Close the back of a robot's head, 200 times a year, with a cover that comes off for service. Distances are from the neck's roll axis, X left, Y back, Z up; as that axis runs along Y, Y counts from the nodding axis, which crosses 14 mm below it. The front of the head ends in a flat seam at Y 24, about 180 mm wide and reaching from Z −39 to 54, with M3 threaded inserts at X ±64, Z 35. Inside, a neck drive reaches back to Y 29. The head nods 25 and tilts 26 degrees each way over its neck, which needs free space below Z −24 for 78 mm to each side. The cover carries only its own weight and knocks, and is painted to match the front.

At 200 a year a mould for this one cover is hard to pay back, so it is sintered from PA12 powder and painted white.

The cover is a shallow bowl with a 3 mm wall. It starts at the seam and ends at Y 42, which puts its inner face at 39, 10 mm clear of the neck drive. The rear edge is rounded by 24 mm, so the bowl has no corner to catch a knock.

Below Z −24 the back and floor are cut away over 156 mm, which gives the neck its room. Only a short skirt remains on each side.

Two lugs 11 mm wide grow out of the wall to the screws. Each head sits in a 6 mm counterbore on 4 mm of plastic, out of sight from the side. The screws stand 128 mm apart, and a print can vary by some tenths over that length, so the holes are 3.6 mm instead of a close 3.3.

CAD program (CadQuery, mm):

```python
"""Head rear shell."""

import math
import cadquery as cq

COARSE_CLEARANCE = 3.6  # ISO 273, for screws that stand far apart in a printed piece
SCREW_HEAD = 6
INSERT_D = 4

HEAD_SEAM = 24
SEAT_X, SEAT_Y, SEAT_Z = 64, HEAD_SEAM + 4, 35
HEAD_ROWS = [(-139, -40, 57, -84, 84, 5.2), (-92, -41, 62, -90, 90, 5), (-54, -41, 65, -94, 94, 4.5), (-16, -41, 61, -93, 93, 4.5), (42, -40, 55, -90, 90, 4.5)]
HEAD_ENDS = dict(start=14, end=24)


def cross_section(y, z0, z1, x0, x1, n, mid):
    """The outline across Y at y: x0 to x1 wide at height mid, z0 to z1 high. n: 2 an ellipse, 3 full, 6 nearly square."""
    x, half, edges = (x0 + x1) / 2, (x1 - x0) / 2, []
    turns = [k * math.pi / 400 for k in range(401)]
    rise = [abs(math.sin(t)) ** (2 / n) if 0 < k < 400 else 0 for k, t in enumerate(turns)]
    for high in (z1 - mid, z0 - mid):
        fine = [cq.Vector(x - half * math.copysign(abs(math.cos(t)) ** (2 / n), math.cos(t)), y, mid + high * r) for t, r in zip(turns, rise)]
        run = [0]
        for a, b in zip(fine, fine[1:]):
            run.append(run[-1] + (b - a).Length)
        points = [fine[0]]
        for k in range(1, 12):
            s = run[-1] * k / 12
            i = sum(r <= s for r in run) - 1
            points.append(fine[i] + (fine[i + 1] - fine[i]) * ((s - run[i]) / (run[i + 1] - run[i])))
        points.append(fine[-1])
        speed = math.copysign(run[-1] / 12, high)
        ways = [cq.Vector(0, 0, speed), cq.Vector(0, 0, -speed)]
        edges.append(cq.Edge.makeSpline(points, tangents=ways, parameters=list(range(13)), scale=False))
    return cq.Wire.assembleEdges(edges)


def rounded(s, depth):
    """Rows that close the end s over depth, flat with an edge of that radius."""
    y, z0, z1, x0, x1, n, mid = s
    out = []
    for f in (0.12, 0.2, 0.3, 0.4, 0.5, 0.6, 0.7, 0.8, 0.87, 0.93, 0.97, 0.99, 1):
        edge = abs(depth) * (1 - f)
        out.append((y + depth * (1 - math.sqrt(1 - f * f)), z0 + edge, z1 - edge, x0 + edge, x1 - edge, n, mid))
    return out


def even(rows):
    """Rows at even steps, on curves that pass through the given ones and never overshoot them: a loft through uneven sections bulges."""
    steps = [math.hypot(b[0] - a[0], max(abs(v - u) for u, v in zip(a[1:5], b[1:5]))) for a, b in zip(rows, rows[1:])]
    rates = [[(v - u) / h for u, v in zip(a, b)] for a, b, h in zip(rows, rows[1:], steps)]
    slopes = [rates[0], *([2 * p * q / (p + q) if p * q > 0 else 0 for p, q in zip(a, b)] for a, b in zip(rates, rates[1:])), rates[-1]]
    out, count = [], min(max(round(sum(steps) / 15), 20), 40)
    for i in range(count):
        s, k = i * sum(steps) / (count - 1), 0
        while k < len(steps) - 1 and s > steps[k]:
            s, k = s - steps[k], k + 1
        t, h = s / steps[k], steps[k]
        out.append(tuple((1 + 2 * t) * (1 - t) ** 2 * a + t * (1 - t) ** 2 * h * p + t * t * (3 - 2 * t) * b + t * t * (t - 1) * h * q for a, b, p, q in zip(rows[k], rows[k + 1], slopes[k], slopes[k + 1])))
    return out


def laid(rows, wall, start, end):
    rows = [(*r, (r[1] + r[2]) / 2) for r in rows]

    def slope(k, i):
        a, b = rows[max(k - 1, 0)], rows[min(k + 1, len(rows) - 1)]
        return (b[i] - a[i]) / (b[0] - a[0])

    rows = [(r[0], *(r[i] + wall * math.hypot(1, slope(k, i)) * (1 if i % 2 else -1) for i in range(1, 5)), *r[5:]) for k, r in enumerate(rows)]
    first, last = rows[0], rows[-1]
    front = rounded((first[0] + wall, *first[1:]), max(start - wall, 1))
    back = rounded((last[0] - wall, *last[1:]), -max(end - wall, 1))
    return even(front + rows[1:-1] + back[::-1])


def head_body(wall):
    """A smooth solid along Y through the head's rows. With wall: the room inside."""
    sections = [cross_section(*r) for r in laid(HEAD_ROWS, wall, **HEAD_ENDS)]
    return cq.Workplane(obj=cq.Solid.makeLoft(sections))


def drilled(diameter, y0, y1):
    """Cylinders from y0 to y1 on the axes of the rear screws."""
    return (
        cq.Workplane("XZ", origin=(0, y0, 0))
        .pushPoints([(-SEAT_X, SEAT_Z), (SEAT_X, SEAT_Z)])
        .circle(diameter / 2)
        .extrude(y0 - y1)
    )


lugs = (
    cq.Workplane("XZ", origin=(0, HEAD_SEAM - 9, 0))
    .center(1.25 * SEAT_X, 1.25 * SEAT_Z)
    .slot2D(0.5 * math.hypot(SEAT_X, SEAT_Z) + 11, 11, math.degrees(math.atan2(SEAT_Z, SEAT_X)))
    .extrude(HEAD_SEAM - 9 - 60)
    .mirror("YZ", union=True)
)

opening = cq.Workplane("XY").box(156, 127, 36, centered=(True, False, False)).translate((0, -47, -60))
rear = cq.Workplane("XY").box(1200, 200 - HEAD_SEAM, 1200, centered=(True, False, True)).translate((0, HEAD_SEAM, 0))

result = (
    head_body(0)
    .cut(head_body(3).cut(lugs))
    .cut(opening)
    .intersect(rear)
    # Clearance holes, counterbored from above
    .cut(drilled(COARSE_CLEARANCE, SEAT_Y - 4.4, SEAT_Y + 1))
    .cut(drilled(SCREW_HEAD, SEAT_Y, SEAT_Y + 60))
    # Holes for M3 heat-set inserts
    .cut(drilled(INSERT_D, HEAD_SEAM - 6, HEAD_SEAM + 0.3))
)
```
